An elbow-shaped link of a robot arm joins one joint's output to the next piece, at right angles. 200 a year. Origin on the joint's axis; y runs along it, and the base lies toward -z.

- Joint side: a flat disc, 102 mm across, ends at y = 27 mm. Six M4 screws at 23 mm radius (0°, 60° and so on, from x), three 6 mm dowels at 28 mm (30°, 150°, 270°), and a 12 mm cable tube in the centre.
- The joint's housing, 105 mm across, turns about the axis below y = 22 mm.
- Base: z = -96 mm, on a round neighbour of 103 mm with a 66 mm spigot. Three M4 screws at 42.5 mm radius (30°, 150°, 270°, from x toward y). A 60 mm circuit board and its wiring stand up to 23 mm into the link.
- An oval lid seats at y = 45 mm: 47.5 mm radius about the axis, ending at z = -70 mm, with three M3 screws at 38.5 mm radius (90°, 210°, 330°).
- A 4 mm cable runs inside from joint to base.
- Torque 25 N m, 38 at peak, at either end. It should be as stiff as possible.

Stiffness and 200 pieces a year make me mould it in PA6-GF30. The hollows must then draw out, so the dome opens at the base and the cheek opens under the lid, with 0.7° of draft.

Plastic creeps under screw heads, so dowels take the torque. In the cheek, 38 N m on three dowels is 452 N each, or 19 MPa in the 4 mm floor. At the base, hollow dowels stand round the screws and share the same three places.

The dome's crown passes 2 mm under the turning housing. The narrow neck between cheek and dome is the soft spot. Four webs, 2.2 mm thick, run through it from the cheek floor into the dome and stop clear of the board. Two pockets core out the thick gussets beside the housing, so the walls stay even and do not sink.

The main inside corners at webs and floor are rounded 1.2 mm. Two nibs 3.5 mm apart grip the 4 mm cable in the duct.

CAD program (build123d, mm):

```python
"""Output bracket. Foot of the upper arm, and elbow: its cheek is screwed to the joint's hub."""

import functools
import math
from bisect import bisect
from itertools import accumulate
from types import SimpleNamespace as Sizes
from build123d import *

CLEAR = {2.5: 2.9, 3: 3.4, 4: 4.5, 5: 5.5}  # clearance holes
CAP_HEAD = {2.5: (4.5, 2), 3: (5.5, 2.5), 4: (7, 3), 5: (8.5, 4)}  # ISO 4762: head, key
INSERT_LENGTH = {3: 6, 4: 8}
LARGE = Sizes(
    name="Large", d=105, body_d=103, screw=4, nose=1, ring=9.5, face_step=0, drum_from=20.2, drum_to=47, length=54,
    hub_d=72, hub_plate=10, hub_length=17, hub_room=67, collar_d=80, collar_from=8.5, collar=5, slide=1.5,
    spring=Sizes(d=82.5, bore=73.5, t=0.8, fitted=1, free=3, newtons=140),
    tie_r=46, tie_screw=45, link_r=42.5, link_holes=(6, 30), cup_screw_r=23, cup_holes=(3, 90), cup_screw=10, output_r=23,
    dowel=Sizes(d=6, hub_r=28, hub_holes=(30, 150, 270), hub_length=24, hub_depth=14.5, shield_r=40, shield_holes=(3, 0), shield_length=10, shield_depth=6.5),
    pitch_d=60, flex_wall=1.5, cup_bore=34, spline_to=28, spline_d=99, drum_bore=99, drum_flange=(82, 3),
    bearing=(20, 32, 7), shaft_bore=15, cam_seat=22, cam_hub=32, rotor_stop=43,
    tube=Sizes(d=14, end=12, bore=9, start=-8, bush=(16, 8), journal=10.5, nut=14), magnet_d=27,
    stator_d=70, stack=10, stack_from=34.5, coil_end=5, gap_d=51, air=0.6, rotor_bore=40, slots=18, poles=20,
    cup_d=76, spigot_from=44, floor_from=52, floor_to=60, boss_d=66, lead_r=28,
)
SMALL = Sizes(
    name="Small", d=80, body_d=78, screw=3, nose=3, ring=6.5, face_step=0.3, drum_from=31, drum_to=52, length=67,
    hub_d=57, hub_plate=10, hub_length=14, hub_room=49, collar_d=60.6, collar_from=8.7, collar=3, slide=1,
    spring=Sizes(d=62.2, bore=58, t=0.5, fitted=0.7, free=2.5, newtons=30),
    tie_r=34.5, tie_screw=50, link_r=34.5, link_holes=(8, 22.5), cup_screw_r=17, cup_holes=(6, 30), cup_screw=12, output_r=21.5,
    dowel=Sizes(d=3, hub_r=24.5, hub_holes=(30, 150), hub_length=8, hub_depth=5, shield_r=34.5, shield_holes=(2, 90), shield_length=8, shield_depth=4),
    pitch_d=42, flex_wall=1, cup_bore=26, spline_to=31, spline_d=78, drum_bore=75, drum_flange=(62, 3),
    bearing=(15, 24, 5), shaft_bore=11, cam_seat=16.5, cam_hub=24.5, rotor_stop=20,
    tube=Sizes(d=10, end=8, bore=5.5, start=1.7, bush=(12, 6), journal=9, nut=10), magnet_d=25,
    stator_d=40, stack=8, stack_from=36, coil_end=3.6, gap_d=25.5, air=0.4, rotor_bore=17, slots=12, poles=14,
    cup_d=45, spigot_from=49.5, floor_from=50.5, floor_to=57, boss_d=62, lead_r=16.3,
)
OUTPUT_SCREWS = 6
HOLLOW_DOWEL = Sizes(d=6, wall=0.75, slot=0.7, length=8)  # ISO 13337
NECK, WRIST_NECK = 96, 59  # axis to base
BRACKET_ROWS = [
    (-NECK, 51.5, -51.5, 0, 51.5, 2, 2),
    (-90, 51.5, -51.5, 0, 51.5, 2, 2),
    (-84, 50, -50, 2, 51.7, 2, 2),
    (-78, 46.5, -47.5, 7, 52.7, 2, 2),
    (-72, 43, -43.5, 15, 54.6, 1.85, 2),
    (-66, 42.5, -38, 22, 56.6, 1.6, 2),  # rounder behind, for an even wall
    (-58, 46, -26, 28, 58.8, 1.45, 2.3),
    (-48, 49.3, -12, 30, 59.5, 2, 2.8),
    (-34, 51.3, -8, 30, 59.5, 2.8, 3),
    (-18, 51.5, -8, 30, 59.5, 3, 3),
    (0, 51.5, -8, 30, 59.5, 3, 3),
]
CORE_ROWS = [  # the hollow of a large bracket's dome, as far as a round core can be drawn from it
    (-NECK - 1, 47.7, -47.7, 0, 60, 2, 2.4),
    (-90, 47.3, -47.3, 0, 60, 2, 2.4),
    (-84, 45.6, -45.6, 2, 60, 2, 2.1),
    (-78, 42, -42.8, 8, 60, 2, 2),
    (-72, 38.7, -38.4, 17, 60, 1.85, 2.05),
    (-66, 37, -32, 25, 60, 1.6, 2.05),
    (-56, 34.8, -16.4, 31.5, 60, 1.45, 2.05),
]
WRIST_ROWS = [
    (-WRIST_NECK, 39, -39, 0, 39, 2, 2),
    (-54, 39, -39, 1, 39.3, 2, 2),
    (-49, 38.8, -38.6, 6, 41.5, 2, 2.2),
    (-44, 38.3, -36.5, 16, 45, 2.1, 2.5),
    (-39, 38, -26, 27, 48, 2.1, 2.9),
    (-32, 38.3, 2, 34, 49.5, 2.1, 3.4),
    (-22, 39.2, 17, 36, 50, 2.4, 3.9),
    (-10, 39.5, 20, 36, 50, 2.5, 4),
    (0, 39.5, 20, 36, 50, 2.5, 4),
]
CASE_Y = 32
OUTPUT_Y = LARGE.length - CASE_Y
DISC_T = 5
SHELL = 3.5
LINK_FLOOR = 4
RIB = 2.5
DRAFT = 0.7
SLOPE = math.tan(math.radians(DRAFT))
ROOT_R = 1.2
KNEE_ARC = 40  # the round between cheek and crown reaches from gusset to gusset
LIP_LAND = [(46.2, 55), (46.2, -30), (48.4, -41), (52.5, -54), (52.5, 55)]  # tops the lip round a cover, which would end in a feather edge: y, z
DOME_MOUTH = (8, -77.8)
CROWN_GAP, CROWN_R = 2, 68  # the dome under a joint
COVER = Sizes(r=47.5, seat=45, straight=26, end=70, screw_r=38.5, screw_seat=47.5, wall=2.8, rim=3.5, room=46.5, tie=RIB)
COVER_SCREWS, COVER_GAP, COVER_BOSS, COVER_REACH = (90, 210, 330), 0.25, 9.2, 18
DOME_SCREWS, DOME_SEAT, DOME_BORE = (30, 150, 270), 7, 8.2
BOSS_CORE = Sizes(inset=3.2, length=5, width=2, depth=5.5)
POCKET = [(25, -20), (48.1, -20), (46.8, -40), (43.6, -53), (38, -66), (25, -58.8)]  # cored gusset beside the drum: x, z; its floor lies on the dome
POCKET_TO, POCKET_R, POCKET_FLOOR_R = COVER.seat - SHELL, 1.1, 0.8
POCKET_RIB = Sizes(x=34, depth=3)  # stands back from the cheek's face
WEB = Sizes(t=2.2, clear_r=35, clear_z=-72, haunch=6, lid_gap=0.7, notch=39)  # they keep clear of board and cover
DUCT = [(45.5, 0), (46.7, -22.4), (39, -32), (31, -39.8), (22.5, -45.2), (22.5, -60.5), (26.2, -62.2), (23, -64), (19.2, -65.7), (14, -67.3), (7, -68.7)]  # under the cover, down to the dome: x, z
LINK_BORE = LARGE.tube.d + 0.3  # where a cable tube enters a link
FORK = Sizes(z=-50, gap=3.5, to=50)  # two nibs on the inner webs, which grip the cable beyond its twisting length


def polar(r, angle):
    return r * math.cos(math.radians(angle)), r * math.sin(math.radians(angle))


def circle_of(r, count, first=0):
    return [polar(r, first + 360 * k / count) for k in range(count)]


def chamfered(points):
    """The (radius, z) corners of a turned piece, from (diameter, z) corners; a third number chamfers that corner."""
    out = []
    for before, (d, z, *cut), after in zip(points[-1:] + points[:-1], points, points[1:] + points[:1]):
        here = Vector(d / 2, z)
        out += [here + (Vector(p[0] / 2, p[1]) - here).normalized() * cut[0] for p in (before, after)] if cut else [here]
    return out


def section(points):
    return Plane.XZ * Face(Wire.make_polygon(chamfered(points)))


def holes(points, d, start, end, plane=Plane.XY):
    """Round holes along the plane's normal, to be taken from a piece."""
    return [Solid.make_cylinder(d / 2, abs(end - start), Plane(plane.from_local_coords((x, y, min(start, end))), z_dir=plane.z_dir)) for x, y in points]


CHEEK = Plane(origin=(0, 0, 0), x_dir=(-1, 0, 0), z_dir=(0, 1, 0))  # its y is the bracket's z, its normal the joint's axis


def half_outline(z, half, mid, reach, across, along):
    """From one side of a bracket to the other, reaching out from the widest line."""
    turns = [k * math.pi / 400 for k in range(401)]
    fine = [Vector(half * math.copysign(abs(math.cos(t)) ** (2 / across), math.cos(t)), mid + reach * (math.sin(t) ** (2 / along) if 0 < k < 400 else 0), z) for k, t in enumerate(turns)]
    run = [0, *accumulate((b - a).length for a, b in zip(fine, fine[1:]))]
    spots = [(bisect(run, s := run[-1] * k / 14) - 1, s) for k in range(1, 14)]
    points = [fine[0], *(fine[i] + (fine[i + 1] - fine[i]) * ((s - run[i]) / (run[i + 1] - run[i])) for i, s in spots), fine[-1]]
    ways = [Vector(0, way * math.copysign(run[-1] / 14, reach), 0) for way in (1, -1)]
    return Edge.make_spline(points, ways, parameters=list(range(15)), scale=False)


def even(rows, count):
    """Rows at even steps, on curves that pass through the given ones and never overshoot them."""
    rates = [[(v - u) / (b[0] - a[0]) for u, v in zip(a, b)] for a, b in zip(rows, rows[1:])]
    slopes = [rates[0], *([2 * p * q / (p + q) if p * q > 0 else 0 for p, q in zip(a, b)] for a, b in zip(rates, rates[1:])), rates[-1]]
    out = []
    for i in range(count):
        z = rows[0][0] + (rows[-1][0] - rows[0][0]) * i / (count - 1)
        k = min(bisect([r[0] for r in rows], z), len(rows) - 1) - 1
        h = rows[k + 1][0] - rows[k][0]
        t = (z - rows[k][0]) / h
        out.append([(1 + 2 * t) * (1 - t) ** 2 * a + t * (1 - t) ** 2 * h * p + t * t * (3 - 2 * t) * b + t * t * (t - 1) * h * q for a, b, p, q in zip(rows[k], rows[k + 1], slopes[k], slopes[k + 1])])
    return out


def outlines(rows):
    return [Wire([half_outline(z, half, mid, back - mid, behind, behind), half_outline(z, half, mid, front - mid, 2, ahead)]) for z, half, front, mid, back, ahead, behind in rows]


@functools.cache
def bracket_skin(large):
    """A round base that flows into a cheek, which ends in a half round about the joint's axis."""
    wires = outlines(even(BRACKET_ROWS, 21) if large else even(WRIST_ROWS, 16))
    tip = Solid.revolve(Face(wires[-1]).split(Plane.YZ), -180, Axis.Y)
    return Solid.make_loft(wires).fuse(tip).solid()


def oval(c, grow=0):
    """Outline of a cover: round about the axis, drawn out toward the bracket's base."""
    r = c.r + grow
    with BuildSketch() as outline:
        with BuildLine():
            ThreePointArc((r, 0), (0, r), (-r, 0))
            Line((-r, 0), (-r, -c.straight))
            EllipticalCenterArc((0, -c.straight), r, c.end - c.straight + grow, start_angle=180, arc_size=180)
            Line((r, -c.straight), (r, 0))
        make_face()
    return outline.sketch


def oval_prism(c, grow, lean):
    """From a cover's seat out past the skin; lean: 1 if it widens by the draft, -1 if it narrows."""
    with BuildPart() as prism:
        loft([CHEEK.offset(c.seat + rise) * oval(c, grow + lean * rise * SLOPE) for rise in (0, COVER_REACH)])
    return prism.part


def cover_screws(c):
    return [polar(c.screw_r, a) for a in COVER_SCREWS]


def side_view(points, width):
    return Solid.extrude(Face(Wire.make_polygon([(-width / 2, y, z) for y, z in points])), (width, 0, 0))


def pins(points, d, start, end, plane=Plane.XY):
    """Cored holes along the plane's normal, which widen from d at the start by the draft."""
    far = d / 2 + abs(end - start) * SLOPE
    return [Solid.make_cone(d / 2, far, abs(end - start), Plane(plane.from_local_coords((x, y, start)), z_dir=plane.z_dir * math.copysign(1, end - start))) for x, y in points]


def well_mouth(r, angle, width, low):
    """Opens a screw well outward where its wall would thin to nothing."""
    with BuildPart() as notch:
        with BuildSketch(Plane.YZ.offset(r)):
            with Locations((0, low + width)):
                SlotOverall(2 * width, width, rotation=90)
        extrude(amount=width, taper=-DRAFT)
    return notch.part.rotate(Axis.Z, angle)


def cheek_room(c, floor, duct=()):
    """The room under a cover, with the three bosses for its screws left standing."""
    with BuildPart() as room:
        with BuildSketch(CHEEK.offset(floor)):
            Circle(c.room - (c.seat - floor) * SLOPE)
            if duct:
                Polygon(*duct[::-1], *[(-x, z) for x, z in duct], align=None)
            with PolarLocations(c.screw_r, 3, COVER_SCREWS[0]):
                Circle(COVER_BOSS / 2, mode=Mode.SUBTRACT)
                Rectangle(15, c.tie, align=(Align.MIN, Align.CENTER), mode=Mode.SUBTRACT)
        extrude(amount=c.seat - floor, taper=-DRAFT)
        add(oval_prism(c, COVER_GAP, 1))
        add(holes(cover_screws(c), 4, c.seat - INSERT_LENGTH[3] - 1, c.seat, CHEEK))
        add(pins(cover_screws(c), 3.2, floor, c.seat, CHEEK))
    return room.part


DOME_POINTS = [polar(LARGE.link_r, a) for a in DOME_SCREWS]
CROWN_Z = -LARGE.d / 2 - CROWN_GAP
HUB_DOWELS = {u.name: [polar(u.dowel.hub_r, a) for a in u.dowel.hub_holes] for u in (LARGE, SMALL)}
CHEEK_HUB_DOWELS = {name: [(-x, y) for x, y in points] for name, points in HUB_DOWELS.items()}  # as a cheek sees them
OUTPUT_CHEEK = Sizes(face=OUTPUT_Y + DISC_T, bore=LINK_BORE, screws=circle_of(LARGE.output_r, OUTPUT_SCREWS), dowels=CHEEK_HUB_DOWELS["Large"], webs=[(5.7, -8), (17.2, 26)])


def crown(cheek, inset=0):
    """All that lies under the top of the dome, which falls away from the cheek by the draft."""
    axis = Plane((0, cheek.face, CROWN_Z - CROWN_R), z_dir=(0, -1, 0))
    return Solid.make_cone(CROWN_R - inset + 30 * SLOPE, CROWN_R - inset - 100 * SLOPE, 130, axis.offset(-30))


def gussets(cheek, grow=0):
    with BuildPart() as pockets:
        with BuildSketch(CHEEK.offset(cheek.face)) as outline:
            Polygon(*POCKET[::-1], align=None)
            Circle(LARGE.d / 2 + 0.5, mode=Mode.SUBTRACT)
            fillet(outline.vertices(), POCKET_R)
            if grow:
                offset(amount=grow)
        extrude(amount=POCKET_TO + grow - cheek.face, taper=DRAFT)
        if not grow:
            with BuildSketch(CHEEK.offset(cheek.face + POCKET_RIB.depth)):
                with Locations((POCKET_RIB.x, 0)):
                    Rectangle(WEB.t, 2 * NECK)
            extrude(amount=POCKET_TO - cheek.face, taper=-DRAFT, mode=Mode.SUBTRACT)
            fillet(pockets.edges().filter_by_position(Axis.Y, POCKET_TO - 0.1, POCKET_TO + 0.1), POCKET_FLOOR_R)
        mirror(about=Plane.YZ)
        add(Pos(0, 2 * grow - 5, 0) * bracket_skin(True), mode=Mode.INTERSECT)
    return pockets.part


def knee(cheek):
    """The round between the cheek and the crown."""
    axis = Axis((0, 0, CROWN_Z - CROWN_R), (0, 1, 0))
    with BuildPart() as blend:
        with BuildSketch(Plane.YZ):
            with Locations((cheek.face - ROOT_R, CROWN_Z + ROOT_R * (1 - 2 * SLOPE))):
                Rectangle(2 * ROOT_R, 2 * ROOT_R, align=(Align.MIN, Align.MAX))
                Circle(ROOT_R, mode=Mode.SUBTRACT)
        revolve(axis=axis, revolution_arc=KNEE_ARC)
    return blend.part.rotate(axis, -KNEE_ARC / 2)


def joint_room(cheek):
    with BuildPart() as room:
        with BuildSketch(CHEEK.offset(cheek.face)):
            with Locations((0, -10)):
                Rectangle(130, 130)
        extrude(amount=-90)
        add([crown(cheek), knee(cheek)], mode=Mode.SUBTRACT)
    return room.part


def bracket_outside(cheek):
    with BuildPart() as outside:
        add(bracket_skin(True))
        add([joint_room(cheek), gussets(cheek), well_mouth(LARGE.link_r, DOME_SCREWS[2], *DOME_MOUTH)], mode=Mode.SUBTRACT)
    return outside.part


def cheek_webs(cheek):
    """The part of the webs that stands in the duct; it rises into the hollow of the cover."""
    floor, top, inner = cheek.face + LINK_FLOOR, COVER.seat + COVER_REACH, cheek.webs[0][0]
    with BuildPart() as webs:
        with BuildSketch(CHEEK.offset(floor)):
            for x, head in cheek.webs:
                with Locations((-x, head), (x, head)):
                    Rectangle(WEB.t, NECK + head, align=(Align.CENTER, Align.MAX))
        extrude(amount=top - floor, taper=DRAFT)
        with BuildSketch(CHEEK.offset(floor)):
            with Locations([(side * (inner + FORK.gap / 2) / 2, FORK.z) for side in (-1, 1)]):
                RectangleRounded(inner - FORK.gap / 2, RIB, 0.8)
        extrude(amount=FORK.to - floor, taper=DRAFT)
        add(Pos(0, -COVER.wall - WEB.lid_gap, 0) * bracket_skin(True), mode=Mode.INTERSECT)
    return webs.part


def dome_webs(cheek):
    high = NECK + 1 + CROWN_Z
    root = WEB.t / 2 + high * SLOPE
    with BuildPart() as webs:
        with BuildSketch(Plane.XZ):
            with Locations([(side * x, -NECK - 1) for side in (-1, 1) for x, _ in cheek.webs]):
                Polygon((-WEB.t / 2, 0), (WEB.t / 2, 0), (root, high), (-root, high), align=None)
        extrude(amount=LARGE.d / 2, both=True)
    return webs.part


def dome_room(cheek):
    """The bays between the webs, rounded at the webs' roots, and the room for the board under them."""
    with BuildPart(mode=Mode.PRIVATE) as bays:
        add(Solid.make_loft(outlines(even(CORE_ROWS, 9))))
        add(crown(cheek, RIB - 0.2), mode=Mode.INTERSECT)
        add(pins([(0, 0)], LARGE.body_d - 2 * RIB, CROWN_Z, -NECK - 2), mode=Mode.INTERSECT)
        add(dome_webs(cheek), mode=Mode.SUBTRACT)
    d, shoulder = 2 * WEB.clear_r, WEB.clear_z - WEB.haunch
    with BuildPart() as room:
        for bay in bays.solids():
            flanks = [face for face in bay.faces().filter_by(GeomType.PLANE) if abs(face.normal_at().X) > 0.9]
            add(bay.fillet(ROOT_R, [edge for face in flanks for edge in face.edges() if edge.center().Z > -NECK]))
        revolve(section([(0, -NECK - 1), (d + 2 * (NECK + 1 + shoulder) * SLOPE, -NECK - 1), (d, shoulder), (d - 2 * WEB.haunch, WEB.clear_z), (0, WEB.clear_z)]), Axis.Z)
    return room.part


def cheek_core(cheek):
    floor = cheek.face + LINK_FLOOR
    with BuildPart() as core:
        add(cheek_room(COVER, floor, DUCT))
        add(side_view(LIP_LAND, LARGE.d))
        add(cheek_webs(cheek), mode=Mode.SUBTRACT)
        bottom = core.faces().filter_by_position(Axis.Y, floor - 0.1, floor + 0.1).sort_by(SortBy.AREA)[-1]
        fillet([edge for edge in bottom.edges() if edge.bounding_box().max.Z > CROWN_Z - RIB], ROOT_R)
        for points, d in (([(0, 0)], cheek.bore), (cheek.screws, CLEAR[4])):
            add(pins(points, d, cheek.face, floor + ROOT_R, CHEEK))
        add(pins([p for p in cheek.screws if math.hypot(*p) > COVER.screw_r], CAP_HEAD[4][0] + 0.4, floor, floor + ROOT_R, CHEEK))  # seats for the heads beside the wall
    return core.part


def dome_core(cheek):
    """The hollow of the dome, round three screw bosses whose ribs centre it on a spigot."""
    with BuildPart() as core:
        add(dome_room(cheek))
        with BuildSketch(Plane.XY.offset(-NECK - 1)):
            with PolarLocations(LARGE.link_r, 3, DOME_SCREWS[0]):
                Circle(DOME_BORE / 2 + RIB)
                Rectangle(10, DOME_BORE + 2, align=(Align.MIN, Align.CENTER))
                Rectangle(2 * (LARGE.link_r - LARGE.boss_d / 2 - 0.25), RIB)
        extrude(amount=45, taper=-DRAFT, mode=Mode.SUBTRACT)
        add(holes(DOME_POINTS, HOLLOW_DOWEL.d, -NECK - 1, HOLLOW_DOWEL.length / 2 + 0.5 - NECK))
        with BuildSketch(Plane.XY.offset(-NECK - 1)):  # cores out the lumps between the bosses and the wall
            with PolarLocations(LARGE.body_d / 2 - BOSS_CORE.inset, 3, DOME_SCREWS[0]):
                SlotOverall(BOSS_CORE.length, BOSS_CORE.width, rotation=90)
        extrude(amount=BOSS_CORE.depth + 1, taper=DRAFT)
    return core.part


def dome_pins():
    return [a.fuse(b) for a, b in zip(pins(DOME_POINTS, CLEAR[4], HOLLOW_DOWEL.length / 2 + 0.5 - NECK, DOME_SEAT - NECK), pins(DOME_POINTS, DOME_BORE, DOME_SEAT - NECK, CROWN_Z))]


cheek = OUTPUT_CHEEK

with BuildPart() as bracket:
    add(bracket_outside(cheek))
    add(dome_core(cheek), mode=Mode.SUBTRACT)
    add(cheek_core(cheek), mode=Mode.SUBTRACT)
    add(dome_pins(), mode=Mode.SUBTRACT)
    add(holes(cheek.dowels, LARGE.dowel.d, cheek.face, cheek.face + LINK_FLOOR, CHEEK), mode=Mode.SUBTRACT)  # reamed

result = bracket.part
```
